At the back of a robot's cast base, an opening of 276 by 124 mm in a flat face has to be closed by a panel that carries the plugs for motor power and for signals. From the opening's centre, the face has M6 threads at x ±150, y ±70 mm and is 340 mm wide; the floor is 92 mm down. The two bought connector housings each have a 117 by 45 mm flange, a body of 78 by 33 mm that reaches 18 mm inward, and holes for M4 screws at 103 by 32 mm; an M6 earth point is needed as well. Cables get pulled and trodden on, say 300 N on a plug, and there is foundry dust; 200 a year.

This is a flat panel, so it is laser cut, from 5 mm S235. The thickness comes from the threads. The connectors are screwed on from outside, and 5 mm gives M4 more than one diameter of thread without loose nuts inside the base.

At 320 by 160 mm it laps the opening by 18 mm or more all round and leaves 10 mm from the fixing holes to the edge. The connectors stand at x ±72 mm, which keeps 27 mm between their flanges for fingers on the latches. Their cut-outs are 82 by 35 mm, 1 to 2 mm clear of the bodies. The earth thread lies on the centre line, 52 mm from the centre, clear of both flanges.

The panel is held only at its four corners, so the long span governs. A 300 N pull on one plug, 78 mm from one pair of screws and 222 mm from the other, gives 300 × 78 × 222 / 300 = 17,300 N mm. The 125 mm of plate left above and below the cut-out has a modulus of 125 × 5² / 6 = 521 mm³, so it sees 33 MPa, against a yield point of 235 MPa. The edges are deburred from both faces, and the panel is powder coated, with all threads plugged and both faces masked round the earth point. The metal under the heads of the four fixing screws is masked too, since those screws carry the earth on to the base.

The part in FreeCAD (millimetres):

```python
"""Connector plate. Its back lies on z = 0, centred on the opening, and its y points down: the earth thread is above the connectors."""

import FreeCAD as App
import Part
from FreeCAD import Vector

CLEAR = {3: 3.4, 4: 4.5, 5: 5.5, 6: 6.6, 8: 9, 10: 11, 12: 13.5, 20: 22}
REAR_PLATE = (320, 160)
REAR_PLATE_T = 5


def corners(w, h, x=0, y=0):
    return [(x + sx * w / 2, y + sy * h / 2) for sx, sy in ((-1, -1), (1, -1), (1, 1), (-1, 1))]


def rect(w, h, thickness, r, x=0, y=0):
    """A block on z = 0, centred on (x, y), with its upright edges rounded."""
    block = Part.makeBox(w, h, thickness, Vector(x - w / 2, y - h / 2, 0))
    upright = [e for e in block.Edges if e.BoundBox.ZLength > thickness / 2]
    return block.makeFillet(r, upright)


REAR_SCREWS = corners(REAR_PLATE[0] - 20, REAR_PLATE[1] - 20)
CONNECTORS, CONNECTOR_SCREWS, CONNECTOR_CUT = [(-72, 0), (72, 0)], (103, 32), (82, 35)  # size 16B bulkhead housings
EARTH_AT = (0, -52)


def plate(outline, thickness, holes=(), windows=()):
    """A flat piece: its outline, round holes (points, diameter) and other windows."""
    cuts = list(windows)
    for points, d in holes:
        for x, y in points:
            cuts.append(Part.makeCylinder(d / 2, thickness + 2, Vector(x, y, -1)))
    return outline.cut(cuts)


def connector_plate_holes():
    """The tapped holes, right through the plate: threads at their major diameter."""
    return [([p for x, y in CONNECTORS for p in corners(*CONNECTOR_SCREWS, x, y)], 4),
            ([EARTH_AT], 6)]


panel = plate(
    rect(*REAR_PLATE, REAR_PLATE_T, 6),
    REAR_PLATE_T,
    [(REAR_SCREWS, CLEAR[6])] + connector_plate_holes(),
    [rect(*CONNECTOR_CUT, REAR_PLATE_T, 2, x, y) for x, y in CONNECTORS],
)

result = panel
Part.show(result)
```
